A seal is wanted between a robot joint's housing and its plastic cover. The joint must keep out dust and splashes to IP54, and the cover comes off now and then for service.

The housing's rim is a flat face, an ellipse 124.1 × 118 mm outside and 115.7 × 110 mm inside. Datum: its centre, x along the long axis. Four round pads, 8.6 mm across, widen the rim inward at x = ±40.2, y = ±38.2. An M3 screw passes through each, tilted 18° from the face's normal toward the long axis. With the screws tight, cover and rim stand 1 mm apart. The seal mustn't show outside the rim. Quantity: 150 a year.

The gap is flat, so a flat ring cut from sheet will do, and a laser cuts it without a die. EPDM stands up to water and ageing and recovers when the cover is taken off.

The sheet is 1.2 mm thick. Closed to 1 mm it is squeezed by 17%, which a plastic cover with four screws can still press evenly.

The ring follows the rim but stays 0.7 mm inside its outer edge. It is about 3.3 mm wide. Squeezed rubber keeps its volume, so the ring swells by 3.3 × 0.2 / 2 = 0.33 mm on each side, and by 0.5 at mid-height, which stays inside the rim. An edge only 0.2 mm inside would bulge into view: that strip, 3.8 mm wide, would swell by 0.38 mm, and by nearly 0.6 at mid-height, which is up to 0.4 mm past the rim. Four ears cover the pads and seal round the screws, with 1 mm fillets where they meet the ring so that it doesn't tear there. The holes are 4 mm: a 3 mm screw leaning 18° through the sheet needs about 3.5.

The model, in CadQuery:

```python
"""Large cap gasket."""

import math
import cadquery as cq

r = 59
wall = 4
screw = 3
lug = (54, 8.6)
lug_angles = (45, 135, 225, 315)
RIM_SLOPE = 18
GASKET_SHEET = 1.2
FILLET = 1


def polar(r, angle):
    return cq.Vector(r * math.cos(math.radians(angle)), r * math.sin(math.radians(angle)))


def lugs():
    """Where the cap's screws pass through the slanted rim."""
    return [polar(lug[0], angle) for angle in lug_angles]


stretch = 1 / math.cos(math.radians(RIM_SLOPE))
ears = [cq.Vector(p.x * stretch, p.y) for p in lugs()]
inner = ((r - wall) * stretch, r - wall)


def corner(angle):
    """The point of the inner ellipse at this angle, and the centre of a fillet that touches it there."""
    p = polar(1, angle)
    touch = cq.Vector(inner[0] * p.x, inner[1] * p.y)
    normal = cq.Vector(inner[1] * p.x, inner[0] * p.y).normalized()
    return touch, touch - normal * FILLET


def corner_angle(ear, angle, side):
    """Where the fillet beside an ear meets the inner ellipse."""
    near, far = angle, angle + 15 * side
    for _ in range(60):
        middle = (near + far) / 2
        if (corner(middle)[1] - ear).Length < lug[1] / 2 + FILLET:
            near = middle
        else:
            far = middle
    return (near + far) / 2


def corner_arc(ear, angle):
    """Three points of the fillet, from the inner ellipse to the ear."""
    touch, centre = corner(angle)
    end = centre + (ear - centre).normalized() * FILLET
    middle = centre + (touch + end - centre * 2).normalized() * FILLET
    return touch, middle, end


edges = []
start = 0
for ear, angle in zip(ears, lug_angles):
    first = corner_angle(ear, angle, -1)
    last = corner_angle(ear, angle, 1)
    arc_in = corner_arc(ear, first)
    arc_out = corner_arc(ear, last)
    edges += [
        cq.Edge.makeEllipse(*inner, angle1=start, angle2=first),
        cq.Edge.makeThreePointArc(*arc_in),
        cq.Edge.makeThreePointArc(arc_in[2], ear - ear.normalized() * (lug[1] / 2), arc_out[2]),
        cq.Edge.makeThreePointArc(*reversed(arc_out)),
    ]
    start = last
edges.append(cq.Edge.makeEllipse(*inner, angle1=start, angle2=360))

opening = cq.Workplane("XY").add(cq.Wire.assembleEdges(edges)).toPending().extrude(GASKET_SHEET)
gasket = (
    cq.Workplane("XY")
    .ellipse((r - 0.7) * stretch, r - 0.7)  # the squeezed rubber swells toward the rim's edge
    .extrude(GASKET_SHEET)
    .cut(opening)
    .pushPoints([(ear.x, ear.y) for ear in ears])
    .circle(screw / 2 + 0.5)
    .cutThruAll()
)

result = gasket
```
